Inside the robot's forearm this hollow shaft carries the wrist's bending drive forward: 8 N m, 14.6 at peak, at up to 5,000 rpm, both ways. A second shaft, 15.9 mm in diameter, turns freely inside it.

Positions along the axis, from the rear face of the rear bearing:
- toothed pulley, bore 25, from -26 to 0
- ball bearing 25 x 47 x 12, from 0 to 12
- lip seal for a 28 mm shaft, from 15.5 to 20.5, with grease in front of it
- ball bearing, same size, from 303 to 315
- bevel gear, bore 25, from 315.5 to 333.5, with a 0.5 mm shim behind it; the shim is picked from 0.2 to 0.8 mm to set the mesh
- needle bearing for the inner shaft, 20.64 outside and 15.9 long, ending at 353

Pulley and gear come with keyways made to our order. Behind the pulley 30 mm are free. We need 400 a year.

Torsion is no problem: 14.6 N m on a 25 mm tube bored 17.5 gives 6 MPa. The thin wall matters at the keys. A standard 8 mm key sits 4 mm deep and would break into the bore. I use one 4 mm wide and 2.5 deep, which leaves 1.25 mm.

The tube is turned from C45, 383 mm long. Its middle stays at 28.6 mm, and the shoulders locate both bearings. The ends are 25 mm with a light press for the bearings. Circlip grooves hold pulley and gear, and the front mouth is opened to 20.6 mm for the needle bearing. The bore clears the inner shaft by 0.8 mm all round.

The gear's circlip groove runs from 333.75 to 335.05, so with a 1.2 mm circlip it takes up to 0.85 mm of shims, and up to 0.8 may be needed behind the gear. A groove 0.3 mm further back, close against the gear on its 0.5 mm shim, would take 0.55 at most. Shims in front of the gear make up 0.8 mm in all.

At 5,000 rpm the seal's lip runs at over 7 m/s. Its 28 mm land is therefore induction-hardened and plunge-ground, and made 12 mm long for a 5 mm seal.

The part in build123d (millimetres):

```python
"""Drive tube. z points forward; the rear face of the rear bearing is at z = 122."""

import math
from build123d import *

X, Y, Z = Vector(1, 0, 0), Vector(0, 1, 0), Vector(0, 0, 1)
CUT = Mode.SUBTRACT
KEYS = {15: (5, 3, 2.3), 19: (6, 3.5, 2.8), 25: (4, 2.5, 1.8), 28: (8, 4, 3.3)}  # DIN 6885 by shaft: width, depth in shaft, in hub; the 25 mm tube's thin wall takes a smaller key than the table's
CIRCLIPS = {15: (14.3, 1, 20), 25: (23.9, 1.2, 30)}  # DIN 471 by shaft: groove, thickness, outside
B6005 = (25, 47, 12)
TIGHT = 0.01  # on a bearing's shaft seat


def face(origin, normal, x=None):
    return Plane(origin, x_dir=x or (Y if abs(normal.X) > 0.99 else X), z_dir=normal)


GEAR_FACE_X = 140
GEAR_COVER_T = 16
TUBE_SEAL, WAVE_H = (28, 40, 5), 2  # the tube's rear bearing floats in the cover, on a wave washer
CROSS_5 = 475
MITRE_FRONT = 19.5
MITRE_BACK = 38
PULLEY_W = 20
TUBE_HUB = 8
CASE_X = GEAR_FACE_X - GEAR_COVER_T
DRIVE_TUBE_X, DRIVE_TUBE_D, DRIVE_TUBE_BORE = (CASE_X - 32, CROSS_5), 28.575, 17.5
STEADY_D, STEADY_L = 20.6, 15.88  # a 5/8 inch needle cup in the tube's mouth steadies the shaft near its mitre gear
KEY_L = 14
TUBE_KEYS = (CASE_X - 14, CROSS_5 - 29)
SHIM_ROOM = 0.3  # the gear is drawn on a 0.5 mm shim, and may need 0.8
TUBE_CLIPS = (CASE_X - TUBE_HUB - PULLEY_W - CIRCLIPS[25][1], CROSS_5 - MITRE_FRONT + SHIM_ROOM)


def corners(points):
    """For each corner (x, y, radius) of a closed outline: where its arc begins, its middle and its end, or the sharp point alone."""
    out = []
    for k, p in enumerate(points):
        here = Vector(*p[:2])
        if len(p) < 3 or not p[2]:
            out.append([here])
            continue
        u, v = ((Vector(*q[:2]) - here).normalized() for q in (points[k - 1], points[(k + 1) % len(points)]))
        half = math.acos(u.dot(v)) / 2
        out.append([here + u * (p[2] / math.tan(half)), here + (u + v).normalized() * (p[2] / math.sin(half) - p[2]), here + v * (p[2] / math.tan(half))])
    return out


def outline(points):
    """A sketch through the corners (x, y) or (x, y, radius)."""
    if sum(a[0] * b[1] - a[1] * b[0] for a, b in zip(points, points[1:] + points[:1])) < 0:
        points = points[::-1]
    arcs = corners(points)
    with BuildSketch() as sketch:
        with BuildLine():
            for arc, following in zip(arcs, arcs[1:] + arcs[:1]):
                if len(arc) == 3:
                    ThreePointArc(*arc)
                Line(arc[-1], following[0])
        make_face()
    return sketch.sketch


def turned(profile, on=Plane.XY, mode=Mode.ADD):
    """The profile (diameter, z) or (diameter, z, radius), revolved about the plane's z."""
    revolve(on.location * (Plane.XZ * outline([(p[0] / 2, *p[1:]) for p in profile])), Axis(on.origin, on.z_dir), mode=mode)


def key_shape(shaft, z, length, mode=Mode.ADD):
    """A round-ended key, or its seat, on the +x side of a shaft along z."""
    width, depth, _ = KEYS[shaft]
    with BuildSketch(face((shaft / 2 - depth, 0, z), X, Z)) as slot:
        SlotOverall(length, width)
    extrude(slot.sketch, min(width, 7), mode=mode)


def clip_groove(shaft, z):
    groove, t, _ = CIRCLIPS[shaft]
    turned([(groove, z - 0.05), (shaft + 1, z - 0.05), (shaft + 1, z + t + 0.05), (groove, z + t + 0.05)], mode=CUT)


def journal(d, end, shoulder, bar):
    """A shaft's end, from its tip to the bar."""
    way = math.copysign(1, shoulder - end)
    return [(d - 1, end), (d + TIGHT, end + way * 0.5), (d + TIGHT, shoulder), (bar, shoulder)]


SEAL_LAND = (CASE_X + B6005[2], GEAR_FACE_X + 8)  # induction-hardened and plunge-ground
TUBE_ENDS = [journal(25, DRIVE_TUBE_X[0], CASE_X + B6005[2] - WAVE_H, TUBE_SEAL[0] - 1) + [*[(TUBE_SEAL[0], z) for z in SEAL_LAND], (DRIVE_TUBE_D, SEAL_LAND[1])],
             journal(25, DRIVE_TUBE_X[1], CROSS_5 - MITRE_BACK - B6005[2], DRIVE_TUBE_D)]
TUBE_MOUTH = [(STEADY_D + 1, DRIVE_TUBE_X[1]), (STEADY_D, DRIVE_TUBE_X[1] - 0.5), (STEADY_D, DRIVE_TUBE_X[1] - STEADY_L)]

with BuildPart() as part:
    turned([(DRIVE_TUBE_BORE, DRIVE_TUBE_X[0]), *TUBE_ENDS[0], *TUBE_ENDS[1][::-1], *TUBE_MOUTH, (DRIVE_TUBE_BORE, TUBE_MOUTH[-1][1])])
    for z, clip in zip(TUBE_KEYS, TUBE_CLIPS):
        key_shape(25, z, KEY_L, CUT)
        clip_groove(25, clip)

result = part.part
```
